Lower case half of a 400 V contactor; 6,000 a year. It clips to a 35 × 7.5 rail (EN 60715), with 7.5 mm free behind the rail's front, and a screwdriver from the front must release it below the case. Cases touch at 56 pitch.

Datum: rail front, contactor centre; x across, y up, z forward.
- Upper housing: 56 × 68, 2 mm walls, seats at z 26. Screws 2.9 at (±23, ±30.5), from behind.
- Magnet core: 16 (x) × 44 (y), back at z 3, on a 1.5 pad squeezed to 1. It is struck shut and held with about 30 N.
- Auxiliary switch: back at z 35.8, centred on x 20. Two leads leave upward near x 14, z 14.
- Two 0.76 coil tabs, front faces at z 26, mirrored about x 0: leg x 15.2–18.2, y 22–29; crosspiece y 26–29; blade x 3.1–7.9, out to y 41.

Up to 55 °C; must not feed flame.

Rail clip, core seat and insulation in one piece call for a moulding. Glass-filled PA6 V0 is stiff, springy enough for a catch, and self-extinguishing.

The box has 2 mm walls and floor with 0.5° draft. A 2.5 mm flange, 56 × 68, meets the housing and takes the screws. Two pegs locate the housing.

Ribs round the core leave 0.25 mm at its sides and 0.15 mm at its ends. The floor at z 2 squeezes the pad to 1 mm.

Three fixed hooks, 2 mm deep, go behind the rail's upper lip. Below, a catch 1.8 mm deep grips the other lip, on an arm 2 mm thick and 27 mm long in a floor window. Strain on release is 1.5 × 2 × 1.8 / 27² = 0.7%, which this nylon stands. Its tab runs to y -41, so the eye shows below the case.

A ribbed post carries the switch, a 6 mm hole in the upper wall passes its leads, and grooves 0.76 deep hold the tabs flush.

The part in FreeCAD (millimetres):

```python
"""Contactor base."""

import math

import FreeCAD as App
import Part
from FreeCAD import Vector

DRAFT, WALL = 0.5, 2
CASE_W = 56
CASE_H = 68
BASE_H = 54
SPLIT_Z = 26
FLANGE_T = 2.5
FOOT_Y, FOOT_SLOT, FOOT_H, CATCH, HOOK_W, HOOK_XS = 17.65, 1.2, 5.4, 1.8, 8, (-19, 0, 19)  # DIN foot
RELEASE_X, RELEASE_W, RELEASE_END, RELEASE_Z = 3.5, 10, 41, -2.6  # the catch's pull tab
CASE_SCREW_X, CASE_SCREW_Y = 23, 30.5
CASE_SCREWS = [(a * CASE_SCREW_X, b * CASE_SCREW_Y) for a in (-1, 1) for b in (-1, 1)]
CORE_L = 44
CORE_STACK = 16
STACK_ROOM = CORE_STACK + 0.5  # a stack may be half a lamination out
CORE_Z = WALL + 1
TAB_T = 0.76
TAB = [(15.2, 22), (18.2, 22), (18.2, 29), (7.9, 29), (7.9, 41), (3.1, 41), (3.1, 26), (15.2, 26)]
AUX_X = 20
AUX_Z = 35.8
PLUNGER_Y, LEAD_HOLE, LEAD_HOLE_D = -2.5, (14, 14), 6


def rectangle(w, h, x, y, z):
    """Closed wire of a rectangle centred on (x, y)."""
    corners = [(-1, -1), (1, -1), (1, 1), (-1, 1), (-1, -1)]
    return Part.makePolygon([Vector(x + a * w / 2, y + b * h / 2, z) for a, b in corners])


def block(w, h, z0, z1, at=((0, 0),), draft=0):
    """Rectangular blocks from z0 to z1, narrowing by the draft."""
    if not draft:
        return [Part.makeBox(w, h, z1 - z0, Vector(x - w / 2, y - h / 2, z0)) for x, y in at]
    inset = 2 * abs(z1 - z0) * math.tan(math.radians(draft))
    return [
        Part.makeLoft([rectangle(w, h, x, y, z0), rectangle(w - inset, h - inset, x, y, z1)], True, True)
        for x, y in at
    ]


def disc(d, z0, z1, at):
    """Round bosses or holes of diameter d from z0 to z1."""
    return [Part.makeCylinder(d / 2, z1 - z0, Vector(x, y, z0)) for x, y in at]


def profile(points, x0, x1):
    """A (y, z) outline extruded from x0 to x1."""
    wire = Part.makePolygon([Vector(x0, y, z) for y, z in points + points[:1]])
    return Part.Face(wire).extrude(Vector(x1 - x0, 0, 0))


def tab_grooves():
    outline = Part.makePolygon([Vector(x, y, SPLIT_Z) for x, y in TAB + TAB[:1]])
    face = Part.Face(outline).makeOffset2D(0.1, 2)
    groove = face.extrude(Vector(0, 0, -TAB_T))
    return [groove, groove.mirror(Vector(0, 0, 0), Vector(1, 0, 0))]


hooks = [(x, FOOT_Y - 1) for x in HOOK_XS]

part = block(CASE_W, CASE_H, SPLIT_Z - FLANGE_T, SPLIT_Z)[0]
part = part.multiFuse(block(CASE_W, BASE_H, SPLIT_Z - FLANGE_T, 0, draft=DRAFT))
part = part.cut(block(CASE_W - 2 * WALL, BASE_H - 2 * WALL, SPLIT_Z, WALL, draft=DRAFT))

part = part.multiFuse(
    block(WALL, 24, WALL, CORE_Z + 2, [(s * (STACK_ROOM + WALL) / 2, 0) for s in (-1, 1)])  # the core's seat
    + block(8, 3, WALL, CORE_Z + 2, [(0, s * (CORE_L / 2 + 1.65)) for s in (1, -1)])
    + block(50, 2.5, -FOOT_H, 0, [(0, FOOT_Y + 1.25)])  # DIN foot: shoulder and three fixed hooks
    + block(HOOK_W, 2, -FOOT_H, -FOOT_SLOT, hooks)
)
# their lead-in lets the case swing onto the rail
lead_in = [(FOOT_Y - 0.6, -FOOT_SLOT), (FOOT_Y - 2, -FOOT_SLOT), (FOOT_Y - 2, -FOOT_SLOT - 0.5)]
part = part.cut(profile(lead_in, -CASE_W / 2, CASE_W / 2))
part = part.cut(block(HOOK_W, 3, 0, WALL, [(x, y - 0.5) for x, y in hooks]))

part = part.multiFuse(block(13, 2.5, -FOOT_H, 0, [(18.5, -FOOT_Y - 1.25)]))
# DIN foot: the catch is a spring arm in a window
part = part.cut(block(31, 7, 0, WALL, [(-5.5, -CORE_L / 2 + 3.5)]))
catch = [
    (-FOOT_Y, -FOOT_H),
    (CATCH - FOOT_Y, -FOOT_SLOT - 0.5),
    (CATCH - FOOT_Y, -FOOT_SLOT),
    (-FOOT_Y, -FOOT_SLOT),
]
# a screwdriver in this tab's eye draws the catch off the rail
release = [
    (-RELEASE_END, -FOOT_H),
    (-FOOT_Y - WALL, -FOOT_H),
    (-FOOT_Y - WALL, RELEASE_Z),
    (-RELEASE_END, RELEASE_Z - 0.4),
]
part = part.multiFuse(
    block(30, WALL, -FOOT_H, WALL - 0.3, [(-6.5, -FOOT_Y - WALL / 2)])
    + block(6, 4, -FOOT_H, 0, [(-24, -FOOT_Y - 2)])
    + [profile(catch, 4, 8.5)]
    + [profile(release, RELEASE_X - RELEASE_W / 2, RELEASE_X + RELEASE_W / 2)]
)
part = part.cut(block(6, 3, -FOOT_H, 0, [(RELEASE_X, 4 - RELEASE_END)]))

part = part.multiFuse(
    block(2.4, 10, WALL, AUX_Z, [(AUX_X, PLUNGER_Y)], DRAFT)  # carries the auxiliary switch
    + block(7, WALL, WALL, SPLIT_Z - FLANGE_T, [(AUX_X + 3.5, PLUNGER_Y)], DRAFT)
)
lead_hole = Part.makeCylinder(
    LEAD_HOLE_D / 2, WALL + 1, Vector(LEAD_HOLE[0], BASE_H / 2 - WALL - 1, LEAD_HOLE[1]), Vector(0, 1, 0)
)
part = part.cut([lead_hole] + tab_grooves() + disc(3.2, SPLIT_Z - FLANGE_T, SPLIT_Z, CASE_SCREWS))
# pegs that locate the pole housing
part = part.multiFuse(disc(3, SPLIT_Z, SPLIT_Z + 2, [(x, -30.4) for x in (-18.4, 18.4)]))

result = part.removeSplitter()
Part.show(result)
```
